- Closes one side of a spraying drone's flat hexagonal hub against drift and rinsing water. It carries no structural load.
- Two plates, each 1.5 mm thick, lie above and below with 36 mm between them. Spacers elsewhere hold them apart.
- Each plate has two slots for locating the panel, 19.4 × 2.4 mm with 0.4 mm corners, 45 mm either side of the panel's middle. The upper slots are filled with silicone after assembly; the lower ones stay open and drain the hub.
- At both ends stand strips of soft foam. On the panel's middle plane their faces are 153 mm apart, and the metal behind them 176 mm. The faces lie 30 degrees off square to the panel.
- It is dropped in from above before the upper plate goes on.
- Nothing may stand proud of the plates' outer faces.
- 1,000 a year.

This is a light cover that has to locate itself and seal at its ends. I rout it from 2 mm phenolic laminate, which is light, doesn't corrode and needs no finish. Two millimetres leaves 0.4 mm of play in the 2.4 mm slots, which the silicone closes in the upper plate.

The body is 36 mm high, to fill the gap between the plates. Two tabs on each long edge, 16 mm wide and 90 mm apart, reach 1.5 mm further and end flush with the plates' outer faces. No screws are needed.

The body is 158 mm long, so each end presses 2.5 mm into its foam and stays 9 mm clear of the metal.

A router leaves a radius in every inside corner. I make the tab roots 1.4 mm, which a 2.5 mm cutter can follow. The tab is then 18.8 mm wide at its root and still enters the 19.4 mm slot, so the panel's edge seats on the plate.

The part in FreeCAD (millimetres):

```python
"""Side panel, drawn lying flat: x runs along it, y points up when it is fitted, and the origin is the middle of one face."""

import FreeCAD as App
import Part
from FreeCAD import Vector

PLATE_T, PANEL_T = 1.5, 2
HUB_GAP = 36
PANEL_L = 158
TAB_L, TAB_PITCH, TAB_ROOT = 16, 90, 1.4

panel = Part.makeBox(PANEL_L, HUB_GAP, PANEL_T, Vector(-PANEL_L / 2, -HUB_GAP / 2, 0))
tab_w = HUB_GAP + 2 * PLATE_T
tabs = [
    Part.makeBox(TAB_L, tab_w, PANEL_T, Vector(x - TAB_L / 2, -tab_w / 2, 0))
    for x in (-TAB_PITCH / 2, TAB_PITCH / 2)
]
panel = panel.multiFuse(tabs).removeSplitter()

# upright edges where the tabs meet the panel
roots = [
    e for e in panel.Edges
    if abs(e.CenterOfMass.z - PANEL_T / 2) < 0.01
    and abs(e.CenterOfMass.x) < PANEL_L / 2 - 1
    and abs(e.CenterOfMass.y) < HUB_GAP / 2 + 1
]
panel = panel.makeFillet(TAB_ROOT, roots)

result = panel
Part.show(result)
```
